A breaker's trip magnet holds this moving iron part against a fixed core until a current pulse lets it go, and a spring then drives it 6 mm down to trip the breaker; 2,000 are needed a year. It slides in a 12 mm bobbin bore and carries a 3 mm non-magnetic rod on its axis. The core above is 12 mm across, with an 8.3 mm pocket for the spring, which is 8 mm outside and 6 mm inside and presses with 38 N when set; from the core's face, the steel frame plate that closes the magnetic circuit lies 16.5 to 18.5 mm below, with a 12.2 mm hole.

This part has to carry flux, slide and take a rod, so a plain turned cylinder of free-cutting steel does it.

The outside is 11.8 mm, 0.2 mm less than the bore: free to fall, with little air between plunger and frame. Only the ring round the core's pocket attracts, about 44 mm² after the chamfers. To hold 38 N it needs 1.5 T; in the plunger's 102 mm² the same flux is about 0.6 T, far from saturation.

The length is 21 mm. Set against the core, the plunger passes right through the frame plate and stands 2.5 mm out below it. After its 6 mm stroke it still fills the plate's hole, so the magnetic path stays closed there, and 10.5 mm of it is still in the bobbin's bore, which guides it.

The end is flat, and the spring sits on it round the rod. The bore is reamed to 3.03 mm, close enough for retaining compound, so the rod's length can be set to a gauge. Small chamfers ease both ends, and zinc keeps rust out of the slide.

The model, in FreeCAD:

```python
"""Trigger plunger. z runs up from its lower end; its upper end meets the core's face."""

import FreeCAD as App
import Part
from FreeCAD import Vector

FLOAT = 0.2  # the plunger's play in the bobbin's bore, on the diameter
TRIGGER_CORE_D = 12
TRIGGER_PLUNGER_LONG = 21
ROD_SEAT = 3.03

core = TRIGGER_CORE_D
long = TRIGGER_PLUNGER_LONG
lead = 0.3

plunger = Part.makeCylinder((core - FLOAT) / 2, long)
rims = [e for e in plunger.Edges if isinstance(e.Curve, Part.Circle)]
plunger = plunger.makeChamfer(lead, rims)

bore = Part.makeCylinder(ROD_SEAT / 2, long + 2, Vector(0, 0, -1))
plunger = plunger.cut(bore)

result = plunger
Part.show(result)
```
